- Holds the fixed end of a cable chain behind a robot's valve box, and lets the lines be tied down before they enter it.
- Datum: the outer face of the box's rear wall (2 mm steel), the carriage's centreline, and the top of the pedestal's foot plate.
- Chain end: 80 mm wide, its underside 357 mm above the foot plate. Two M5 screws stand 330 mm from the centreline, 110 and 150 mm behind the wall. Nine lines enter the chain at 310 mm from the centreline, 98 to 162 mm behind the wall, and run outward.
- At that height the wall ends about 305 mm from the centreline. A slot for the lines ends at 233 mm.
- A 3 mm gusset props the part from below at 293 mm, over 150 mm of reach.
- Load: about 15 N down, 25 N to and fro, and 6 N m from the chain's free run.
- Number a year: 60.

The chain's end lies behind the wall and also past its side edge, so the part must reach in both directions. I bend one L from 3 mm S235: a 46 mm upright leg against the wall, and a shelf that reaches back 178 mm. Both are 123 mm wide, from 245 to 368 mm off the centreline. That starts clear of the lines' slot and gives about 60 mm of wall to weld to at the bend, less higher up where the wall slants away.

The shelf carries the whole width of the chain, which ends 170 mm from the wall. Two pressed-in M5 nuts take its screws, because 3 mm of sheet is too thin for a good thread. The gusset below takes the bending.

Four slots for cable ties are cut in the shelf, because in the upright leg, where it stands past the wall, they would lie beside the chain's end, past its mouth and over 90 mm from the nearest line. They are 12 x 4 mm, their length along the chain, 275 mm from the centreline and 94, 118, 142 and 166 mm behind the wall. Three ties hold three lines each, just ahead of the chain, and pass under the shelf 12 mm or more clear of the gusset. The leg's outer top corner is cut at a slant.

One laser cut and one bend make it.

The model, in build123d:

```python
"""Chain jib: x outward from the carriage's centreline, y back from the wall, z up from the shelf's underside, 354 mm above the foot plate."""

import math
from build123d import *

CLINCH = {3: (4.2, 4.2), 4: (5.4, 7.9), 5: (6.4, 8.7)}  # hole and body of self-clinching standoffs and nuts
SHEET, STIFF_SHEET = 2, 3
BEND_R = {SHEET: 2.5, STIFF_SHEET: 3.5}
TUBE_SEAT, BEAM_SEAT, SKIM = 0.5, 1, 0.5  # rail seats are cut this far into the straightened tubes; bolting faces lose this much after welding
GUIDE_25 = dict(w=23, h=22, waist=16.6, hole=7, head=11, sink=9, screw=6, top=36, gap=5.5, wide=70, body=47, flange=14,
                long=84, steel=58, along=45, across=57, thread=8, deep=14)
GUIDE_20 = dict(w=20, h=17.5, waist=14.6, hole=6, head=9.5, sink=8.5, screw=5, top=30, gap=4.6, wide=44, body=44, flange=8,
                long=77.5, steel=50.5, along=36, across=32, thread=5, deep=6)
FOOT_T = 30 - SKIM
CHEEK_H = 380
SADDLE_T = 20 - SKIM
PAD_T = 20 - SKIM
TUBE_H = 150
TUBE_Z = FOOT_T + CHEEK_H + SADDLE_T + PAD_T
TUBE_TOP = TUBE_Z + TUBE_H
CARRIAGE_T = 20
CARRIAGE_Z = TUBE_TOP - TUBE_SEAT + GUIDE_25["top"]
CARRIAGE_TOP = CARRIAGE_Z + CARRIAGE_T
OUTRIGGER_TO = 192
OUTRIGGER_Y = 2535
CHAIN_SHELF_Y = 2400
PEDESTAL_DEPTH = 250
CROWN = (273, 418)
BOX_LEFT = 77
BOX_FLOOR = 272
BOX_LIP = 28
HOOD_SCREW_X = 195
HOOD_SCREW_Y = (40, 210)
MANIFOLD_AT = (150, 115)
MANIFOLD_HOLES = [(-54, 0), (54, 0)]
EJECTOR_AT, EJECTOR_HOLES = [(150, 170), (150, 195)], [(-30, 0), (30, 0)]
JIB_FROM, JIB_TO, JIB_REACH, JIB_H = 245, 368, 178, 46
BEAM_H = 140
NOSE_X, BEAM_Y = -300, 2790
BEAM_Z = CARRIAGE_TOP + GUIDE_25["top"] - BEAM_SEAT + BEAM_H / 2
NOSE_T = 15 - SKIM
HEAD_T = 20
HEAD_X = NOSE_X - NOSE_T - HEAD_T
FIRST_T = 55
FIRST_X = HEAD_X - GUIDE_20["top"] - FIRST_T
SECOND_T = 40
SECOND_X = FIRST_X - GUIDE_20["top"] - SECOND_T
TRAVERSE_CHAIN = dict(r=95, h=40, w=88, pitch=56, outer=715, inner=1495, ribbed=True)
CROSS_CHAIN = dict(r=100, h=32, w=80, pitch=45, outer=881, inner=846)
LIFT_CHAIN = dict(r=100, h=32, w=65, pitch=45, outer=182, inner=1177)
TRAVERSE_CHAIN_AT, CROSS_CHAIN_X, LIFT_CHAIN_AT = (242, 925), 1156, (-187.5, 1222)
CHAIN_END = 20
CHAIN_SCREWS = (-20, 20)
CABINET_D = 255
CABINET_L = 720
CABINET_H = 290
UPPER_DOOR_HOLES, LOWER_DOOR_HOLES = [[(y, z) for y in (25, 360, 695)] for z in (277, 13)]
PRESS_SOCKET_AT = (55, 85)
FILTER_AT = (130, 20)
RESISTOR_AT, LINE_FILTER_AT = (70, 170), (36, 500)  # on the roof
INLET_AT, PENDANT_AT = (200, 640), (200, 480)  # under the floor, out of the carriage's way
RESISTOR_L, LINE_FILTER_L, SOCKET_L, MAINS_L = 240, 180, 90, 50
SERVO_DRIVES, SERVO_DRIVE, CONTROLLER_UNIT = (75, 175, 275), (85, 160, 170), (360, 45, 150, 130)
DIN_Y = 530
DIN_HOLES = [(-132, 0), (132, 0)]
EAR = 6  # a unit's screws stand this far beyond its case
X, Y, Z = Vector(1, 0, 0), Vector(0, 1, 0), Vector(0, 0, 1)
HERE, FLIP = Location(), Rot(180, 0, 0)
UNDER = (Align.CENTER, Align.CENTER, Align.MAX)
CENTRE = [(0, 0)]


def frame(origin, x_dir, z_dir):
    return Location(Plane(origin, x_dir, z_dir))


def at(places, points=CENTRE, z=0, within=HERE, flip=False):
    """A pattern of points, at height z on each of the places, as seen from the piece that stands at within."""
    places = [places] if isinstance(places, Location) else places
    return [within.inverse() * place * Pos(x, y, z) * (FLIP if flip else HERE) for place in places for x, y in points]


def outline(corners, plane=Plane.XY):
    """A face through corners (x, y), or (x, y, radius) where they are rounded."""
    if all(len(corner) == 2 for corner in corners):
        face = Face(Wire.make_polygon(corners))
        return plane * (face if face.normal_at().Z > 0 else -face)
    ends = []
    for before, corner, after in zip(corners[-1:] + corners[:-1], corners, corners[1:] + corners[:1]):
        point = Vector(corner[:2])
        if len(corner) == 2:
            ends.append([point])
            continue
        back, ahead = (Vector(before[:2]) - point).normalized(), (Vector(after[:2]) - point).normalized()
        half = math.radians(back.get_angle(ahead)) / 2
        leg, rise = corner[2] / math.tan(half), corner[2] / math.sin(half) - corner[2]
        ends.append([point + back * leg, point + (back + ahead).normalized() * rise, point + ahead * leg])
    edges = [Edge.make_three_point_arc(*end) for end in ends if len(end) == 3]
    edges += [Edge.make_line(a[-1], b[0]) for a, b in zip(ends, ends[1:] + ends[:1]) if (a[-1] - b[0]).length > 1e-6]
    face = Face(Wire(edges))
    return plane * (face if face.normal_at().Z > 0 else -face)


def bent(line, thickness, plane=Plane.XY):
    """The section of a bent sheet that lies to the left of the line."""
    points = [Vector(p) for p in line]
    ways = [(b - a).normalized() for a, b in zip(points, points[1:])]
    near, far = [], []
    for point, a, b in zip(points, ways[:1] + ways, ways + ways[-1:]):
        other = point + Z.cross(a + b) * (thickness / (1 + a.dot(b)))
        radii = [(BEND_R[thickness] + thickness,), (BEND_R[thickness],)][::1 if a.cross(b).Z > 0 else -1] if a != b else [(), ()]
        near.append((point.X, point.Y, *radii[0]))
        far.append((other.X, other.Y, *radii[1]))
    return outline(near + far[::-1], plane)


def drill(places, diameter, depth):
    with Locations(*places):
        Cylinder(diameter / 2, depth, align=UNDER, mode=Mode.SUBTRACT)


def slot(length, width, place):
    with BuildSketch(place) as sketch:
        SlotOverall(length, width)
    return sketch.sketch


def chain_end(chain, run):
    """The underside of a drag chain's end link, between its screws."""
    return frame((CHAIN_END - chain[run], chain["r"] * (1 if run == "inner" else -1) - chain["h"] / 2, 0), Z, Y)


def ears(height):
    return [(0, side * (height / 2 + EAR)) for side in (-1, 1)]


CHAIN_HOLES = [(x, 0) for x in CHAIN_SCREWS]
PEDESTAL_Y = OUTRIGGER_Y - PEDESTAL_DEPTH / 2
BOX_INSIDE = frame((0, BOX_FLOOR + SHEET, 0), X, Y)  # on the box's floor: y is the depth
BOX_ROOF = frame((0, CROWN[1], 0), X, Y)
BOX_SIDE = frame((BOX_LEFT, BOX_FLOOR + BOX_LIP - 10, 0), -Z, -X)
MANIFOLD, EJECTORS = BOX_INSIDE * Pos(*MANIFOLD_AT), at(BOX_INSIDE, EJECTOR_AT)


def upright(x, v=0, h=0):
    """A place on the arm: x across its width, y up, z toward the beam."""
    return frame((x, BEAM_Y + v, BEAM_Z + h), Y, X)


CHAIN_ONE = frame((*TRAVERSE_CHAIN_AT, TUBE_Z + SHEET + TRAVERSE_CHAIN["h"] / 2 + TRAVERSE_CHAIN["r"]), -Y, -X)
CHAIN_TWO = frame((CROSS_CHAIN_X, BEAM_Y, BEAM_Z + BEAM_H / 2 + CROSS_CHAIN["h"] / 2 + CROSS_CHAIN["r"]), X, -Y)
CHAIN_THREE = frame((SECOND_X + LIFT_CHAIN["h"] / 2 + LIFT_CHAIN["r"], BEAM_Y + LIFT_CHAIN_AT[0], BEAM_Z + LIFT_CHAIN_AT[1]), Z, Y)
CHAIN_SHELF = Pos(OUTRIGGER_TO, CHAIN_SHELF_Y, (CHAIN_ONE * chain_end(TRAVERSE_CHAIN, "inner")).position.Z - STIFF_SHEET)
JIB = Pos(0, PEDESTAL_Y + PEDESTAL_DEPTH, (CHAIN_TWO * chain_end(CROSS_CHAIN, "inner")).position.Z - STIFF_SHEET)
LOW_GUARD = upright((CHAIN_THREE * chain_end(LIFT_CHAIN, "inner")).position.X - STIFF_SHEET)
TOP_GUARD = upright(SECOND_X - STIFF_SHEET)
CABINET_TOP = Pos(0, 0, CABINET_H)
CABINET_REAR = frame((0, CABINET_L, 0), X, -Y)  # its z points into the cabinet
DOOR = frame((CABINET_D, 0, 0), Y, X)
FILTER = CABINET_REAR * Pos(*FILTER_AT) * Rot(0, 180, 0)
FILTER_HOLES = [(-14, 0), (14, 0)]
PANEL_UNITS = [("Servo drive", y, SERVO_DRIVE) for y in SERVO_DRIVES] + [("Motion controller", CONTROLLER_UNIT[0], CONTROLLER_UNIT[1:])]
ROOF_UNITS = [("Braking resistor", CABINET_TOP * Pos(*RESISTOR_AT), (100, RESISTOR_L, 26)), ("Line filter", CABINET_TOP * Pos(*LINE_FILTER_AT), (56, LINE_FILTER_L, 40))]
FLOOR_UNITS = [("Mains inlet", Pos(*INLET_AT) * FLIP, (56, MAINS_L, 42)), ("Pendant socket", Pos(*PENDANT_AT) * FLIP, (36, MAINS_L, 24))]
ROOF_SCREWS, LIP_SCREWS = at(BOX_ROOF, [(HOOD_SCREW_X, y) for y in HOOD_SCREW_Y]), at(BOX_SIDE, [(y, 0) for y in HOOD_SCREW_Y])
NUTS_IN = {
    "Chain shelf": (5, STIFF_SHEET, at(CHAIN_ONE * chain_end(TRAVERSE_CHAIN, "inner"), CHAIN_HOLES, within=CHAIN_SHELF)),
    "Chain jib": (5, STIFF_SHEET, at(CHAIN_TWO * chain_end(CROSS_CHAIN, "inner"), CHAIN_HOLES, within=JIB)),
    "Low guard": (5, STIFF_SHEET, at(CHAIN_THREE * chain_end(LIFT_CHAIN, "inner"), CHAIN_HOLES, within=LOW_GUARD)),
    "Top guard": (5, STIFF_SHEET, at(CHAIN_THREE * chain_end(LIFT_CHAIN, "outer"), CHAIN_HOLES, within=TOP_GUARD)),
    "Pedestal spine": (4, SHEET, ROOF_SCREWS),
    "Pedestal web": (4, SHEET, LIP_SCREWS + at(MANIFOLD, MANIFOLD_HOLES) + at(EJECTORS, EJECTOR_HOLES)),
    "Cabinet shell": (4, SHEET, at(DOOR, UPPER_DOOR_HOLES) + [hole for _, place, size in ROOF_UNITS for hole in at(place, ears(size[1]))]),
    "Cabinet floor": (4, SHEET, at(DOOR, LOWER_DOOR_HOLES) + [hole for _, place, size in FLOOR_UNITS for hole in at(place, ears(size[1]))]),
    "Cabinet front": (4, SHEET, at(Pos(*PRESS_SOCKET_AT), ears(SOCKET_L), SHEET)),
    "Cabinet rear": (4, SHEET, at(FILTER, FILTER_HOLES, within=CABINET_REAR)),
    "Mounting panel": (4, STIFF_SHEET, [hole for _, y, size in PANEL_UNITS for hole in at(Pos(y, 0), ears(size[1]))] + at(Pos(DIN_Y, 0), DIN_HOLES))}


def clinch_holes(name):
    size, thickness, places = NUTS_IN[name]
    drill(places, CLINCH[size][0], thickness)


with BuildPart() as part:
    extrude(bent([(0, JIB_H), (0, 0), (JIB_REACH, 0)], STIFF_SHEET, Plane.YZ.offset(JIB_FROM)), JIB_TO - JIB_FROM)
    taper = [(JIB_FROM + 45, JIB_H), (JIB_TO, JIB_H - 16), (JIB_TO, JIB_H)]
    extrude(outline(taper, Plane.XZ), -STIFF_SHEET, mode=Mode.SUBTRACT)
    for y in (94, 118, 142, 166):  # cable tie slots, ahead of the chain's mouth; three lines pass between each two
        extrude(slot(12, 4, Pos(275, y, 0)), STIFF_SHEET, mode=Mode.SUBTRACT)
    clinch_holes("Chain jib")

result = part.part
```
